- Job: drive a robot's base from a stepper, and hold it when the power is off.
- All lengths run from the motor's face.
- Motor shaft: 5 mm with a 0.5 mm flat, 22 mm long.
- Bearings: 8 mm bore at 2 to 7 mm, 5 mm bore at 57 to 62 mm.
- Wheel: bronze, 84 teeth, normal module 1, hobbed for a right-hand single-start worm at 4.78°. It is 8 mm wide, its axis is at 39 mm and 48.15 mm from the worm's. The mesh reaches 2.8 mm each way along the worm.
- Housing: 15 mm bore up to 45.6 mm, 11.7 mm beyond. The worm enters from the motor's end. A 4 mm hole in the side, at 11.5 mm, lets a set screw and its key reach the worm.
- Load: 214 N along the axis, both ways; greased.
- Quantity: 2 a year.

A separate coupling would lengthen the drive, so the worm itself slides over the motor shaft. It is turned from C45 bar and its thread is chased in the lathe; two a year need no special tooling.

The pitch diameter follows from the centres: 48.15 − 42.15 = 6 mm radius, so 12 mm, with 14 mm over the tips. That passes the 15 mm bore. The 4.8° lead is low enough to hold by friction.

The thread is 12.5 mm long. Both ends are chamfered to the root over 2 mm, which leaves 8.5 mm of full thread for the 5.6 mm mesh.

The shaft bore ends 23 mm from the motor's face, 9.5 mm before the thread, so the thread stands on solid steel. An M3 set screw at 11.5 mm sits in a 12 mm body and presses on the shaft's flat. Shoulders behind both journals carry the thrust into the bearings.

The part in build123d (millimetres):

```python
"""Long worm."""

from math import asin, cos, degrees, pi, radians, tan
from build123d import *

WORM_D = 12
WORM_THIN = 0.04
LEAD_ANGLE = degrees(asin(1 / WORM_D))
WORM_LEAD = pi / cos(radians(LEAD_ANGLE))
J1_REACH = 39
J1_NOSE = 18
WORM_THREAD = (-6.5, 6)
WORM_CHAMFER = 2  # each end of the thread is chamfered to its root over this length; the mesh takes 2.8 each way
WORM_SCREW_AT = 11.5
WORM_NEAR = (8, 16, 5)
WORM_FAR = (5, 11, 5)
JOURNAL_PRESS = 0.004
ADD = Mode.ADD
CUT = Mode.SUBTRACT
UP = (Align.CENTER, Align.CENTER, Align.MIN)
Z = Vector(0, 0, 1)
SIDES = (1, -1)


def frame(origin, z=Z, x=None):
    return Plane(origin=origin, z_dir=z, x_dir=x).location


def rod(d, start, end, mode=ADD):
    way = Vector(end) - Vector(start)
    with Locations(frame(start, way)):
        Cylinder(d / 2, way.length, align=UP, mode=mode)


def bore(d, start, end):
    rod(d, start, end, CUT)


def outline(*corners, mode=ADD):
    """A closed outline in the open sketch; a third number rounds that corner."""
    face = Face(Wire.make_polygon([c[:2] for c in corners]))
    for x, y, radius in (c for c in corners if len(c) == 3):
        face = face.fillet_2d(radius, [face.vertices().sort_by_distance((x, y, 0))[0]])
    add(face if face.normal_at().Z > 0 else -face, mode=mode)


def lathe(*corners):
    """An outline of (radius, z), revolved about z."""
    with BuildPart() as turned:
        with BuildSketch(Plane.XZ):
            outline(*corners)
        revolve(axis=Axis.Z)
    return turned.part


def turned_pin(corners):
    return lathe((0, corners[0][1]), *corners, (0, corners[-1][1]))


WORM_TIP, WORM_ROOT = WORM_D / 2 + 1, WORM_D / 2 - 1.25
GROOVE_FLOOR = WORM_LEAD / 2 + WORM_THIN - 2.5 * tan(radians(20))
WORM_BORE_L = 23


def worm_outline(reach, beyond):
    """(radius, z) from the motor's end; z = 0 is the motor's face."""
    near, far, relief = (WORM_NEAR[0] + JOURNAL_PRESS) / 2, (WORM_FAR[0] + JOURNAL_PRESS) / 2, WORM_ROOT - 0.1
    start, end, nose, hub = reach + WORM_THREAD[0], reach + WORM_THREAD[1], reach + beyond, 2 + WORM_NEAR[2]
    return [(near - 0.3, 2), (near, 2.3), (near, hub), (5.2, hub), (5.2, hub + 0.6), (6, hub + 1.4), (6, 14.5), (relief, 14.5), (relief, start), (WORM_TIP, start + WORM_CHAMFER),
            (WORM_TIP, end - WORM_CHAMFER), (relief, end), (3.4, end), (3.4, nose), (far, nose), (far, nose + WORM_FAR[2] - 0.3), (far - 0.3, nose + WORM_FAR[2])]


reach = J1_REACH
beyond = J1_NOSE

first, flank = reach - 3 * WORM_LEAD, (WORM_TIP + 0.3 - WORM_ROOT) * tan(radians(20))
with BuildSketch(Plane.XZ) as gap:
    outline(*[(WORM_ROOT, first + s * GROOVE_FLOOR / 2) for s in SIDES], *[(WORM_TIP + 0.3, first - s * (GROOVE_FLOOR / 2 + flank)) for s in SIDES])
turn = Solid.sweep(gap.sketch.face(), Wire([Edge.make_helix(WORM_LEAD, WORM_LEAD, WORM_D / 2, center=(0, 0, first))]), is_frenet=True)
with BuildPart() as part:
    add(turned_pin(worm_outline(reach, beyond)))
    for k in range(6):
        with Locations((0, 0, k * WORM_LEAD)):
            add(turn, mode=CUT, clean=False)
    bore(5, (0, 0, 0), (0, 0, WORM_BORE_L))
    bore(3, (0, 0, WORM_SCREW_AT), (-WORM_TIP, 0, WORM_SCREW_AT))

result = part.part
```
